A toy robot's punching arm is a four-bar linkage. This is its rear bar, and the motor's plate pushes it to throw the punch. x runs outward along the pivots, in mm.

- Upper pivot: a 4.4 mm post, full to x 5.5 and ending at x 6, with x -0.2 to 6.9 free for the link.
- Lower pivot: a 4.4 mm post, 29.5 mm below the upper one, with x 1.45 to 4.55 free between a shoulder and a screw's washer.
- The plate pushes forward at 14 mm below the upper pivot. It reaches outward only to x -9.8. It gives up to 3.6 N and swings the link about 47°.
- Around the lower pivot the upper arm leaves a round space of 8.1 mm at full punch.
- A child's finger on the fist, 30 N, puts 114 N through the link lengthwise with the arm at rest, and 188 N with the arm raised to its forward stop, where the link acts only 7.7 mm from the elbow.
- One shape should serve both arms.
- 200,000 a year, indoor use.

Both pivots turn on plastic posts, so acetal is the choice: it slides well and is strong enough for the finger load. The bar is 4.4 x 2.8 mm. The weakest section is beside the bore in the lower eye, where 188 N over (7.2 − 4.6) × 2.8 mm² gives 26 MPa, against a yield of about 60 MPa.

The eyes are 7.2 mm across, to pass through the upper arm's 8.1 mm space. Their bores have 0.2 mm of play. At the upper pivot a boss widens the eye to 6.7 mm, of which 5.2 mm bears on the post, since a wide bearing keeps the link from tipping when it is pushed from the side.

The push is taken by a round finger that reaches inward to x -12.6, almost 3 mm past the plate's end. It tapers from 3.8 mm at its root. There, 3.6 N at 14 mm gives about 9 MPa.

The link is symmetrical front to back, so turned half round it fits the other arm.

CAD program (build123d, mm):

```python
"""Arm link. The rear bar of the arm's four-bar linkage."""

import math
from build123d import *

FINE_DRAFT = 0.6
PLAY = 0.2
LINK_LENGTH = 29.5  # shorter than the upper arm, so the forearm's fist end tips down a little during the punch
LINK_X = (1.6, 4.4)
LINK_EYE = 7.2
FINGER_AT = 14.0
FINGER_TIP = -12.6
CUT = Mode.SUBTRACT


def spot(axis, u, v, level):
    return {"x": (level, u, v), "y": (u, level, v), "z": (u, v, level)}[axis]


def turned(axis, at, rows):
    """A round body about the axis through rows of (level, diameter)."""
    outline = [(0, 0, rows[0][0]), *((d / 2, 0, level) for level, d in rows if d), (0, 0, rows[-1][0])]
    return Plane(spot(axis, *at, 0), z_dir=spot(axis, 0, 0, 1)) * Solid.revolve(Face(Wire.make_polygon(outline)), 360, Axis.Z)


def peg(axis, at, d, root, tip, draft=FINE_DRAFT):
    """A boss, pin or cored hole: d at its root, narrowing by the draft toward its tip."""
    return turned(axis, at, [(root, d), (tip, d - 2 * abs(tip - root) * math.tan(math.radians(draft)))])


def socket(axis, at, mouth, end, d):
    """A straight seat for a pin, with a lead-in."""
    return turned(axis, at, [(mouth, d + 0.5), (mouth + math.copysign(0.3, end - mouth), d), (end, d)])


LINK_POST = 4.4

with BuildPart() as part:
    with BuildSketch(Plane.YZ.offset(LINK_X[0])):
        with Locations((0, 0), (0, -LINK_LENGTH)):
            Circle(LINK_EYE / 2)
        with Locations((0, -LINK_LENGTH / 2)):
            Rectangle(4.4, LINK_LENGTH)
    extrude(amount=LINK_X[1] - LINK_X[0])
    add([peg("x", (0, 0), 7, 3, 0), peg("x", (0, 0), 7, 3, 6.7), turned("x", (0, -FINGER_AT), [(2, 3.8), (FINGER_TIP + 0.5, 3.4), (FINGER_TIP, 2.4)])])
    add([socket("x", (0, 0), 0, 7, LINK_POST + PLAY), socket("x", (0, -LINK_LENGTH), LINK_X[1], 1, LINK_POST + PLAY)], mode=CUT)

result = part.part
```
